An excavator attachment feeds its hydraulic tool through two quick couplings on the side of the machine. Something has to hold them and join them to the supply hoses.

- It sits on the flat top of a steel guard, 8 mm thick, which can be welded.
- Parts of the machine turn past 30 mm above the guard.
- From one end come two hose adapters, from the other two quick couplings. All have G 1/4 studs 12 mm long, 19 mm hexagons and bodies up to 21 mm thick.
- Each hose runs straight on into its coupling.
- Oil at 25 MPa.
- Drivers pull and twist the couplings by hand, and branches catch them.
- Fitters need room for a spanner on each.

Nothing here needs a cross-drilling: two straight holes join each hose to its coupling. A piece of S355 flat bar, cut to 30 × 56 × 25 mm and tapped through, is enough, and it welds straight onto the guard. G threads are parallel and don't seal by themselves. The studs seal on the two faces that they enter, so these are milled smooth and square to the holes.

The length follows from the studs. Two of 12 mm meet in each 30 mm hole and leave 6 mm between them.

The holes are 34 mm apart, so 21 mm bodies have 13 mm between them. They lie 15 mm above the guard. A 19 mm hexagon measures 22 across its corners, so it turns 4 mm clear of the plate. That leaves 3.4 mm of steel over the thread, and 5 mm of air between the block and the parts that turn past. The wall is thick for so small a bore, so 25 MPa gives about 25 × (10² + 6.58²) / (10² − 6.58²) = 63 MPa at the thread. S355 of this thickness yields at 345 MPa.

The spanner sets the distance between the holes. The head of an open 19 mm spanner is about 40 mm wide, so it reaches 20 mm from the axis. Holes 28 mm apart would do for the bodies, but the next hexagon would begin at 28 − 11 = 17 mm, and the spanner would lack 3 mm. At 34 mm apart it begins at 34 − 11 = 23 mm, which leaves the spanner 3 mm. The block needs no more than 56 mm of length for this: 28 − 17 = 11 mm remain from each axis to the block's end, against 10 mm from the axis to its top.

Even so, the spanner can't lie along the guard, which is only 15 mm below the axis. It must stand up from it, jaws down, with the turning parts moved aside. To hold the flats whole, the jaws reach 6 mm past the axis, where they are about 32 mm wide. Leaning 30° each way from grip to grip, they come 6 × cos 30° + 16 × sin 30° = 13 mm below the axis, 2 mm clear of the guard.

The part in FreeCAD (millimetres):

```python
"""Outlet block."""

import FreeCAD as App
import Part
from FreeCAD import Vector

G14 = 13.16
OUTLET_BLOCK = (30, 56, 25)
OUTLET_PITCH = 34  # lets an open 19 mm spanner in beside the next hexagon
BACK = Vector(-1, 0, 0)
SIDES = (-1, 1)  # near, far; or rear, front

OUTLET_HOLES = [Part.makeCylinder(G14 / 2, OUTLET_BLOCK[0], Vector(OUTLET_BLOCK[0] / 2, s * OUTLET_PITCH / 2, OUTLET_BLOCK[2] - 10), BACK) for s in SIDES]

piece = Part.makeBox(*OUTLET_BLOCK, Vector(-OUTLET_BLOCK[0] / 2, -OUTLET_BLOCK[1] / 2, 0))
piece = piece.cut(OUTLET_HOLES)

result = piece
Part.show(result)
```
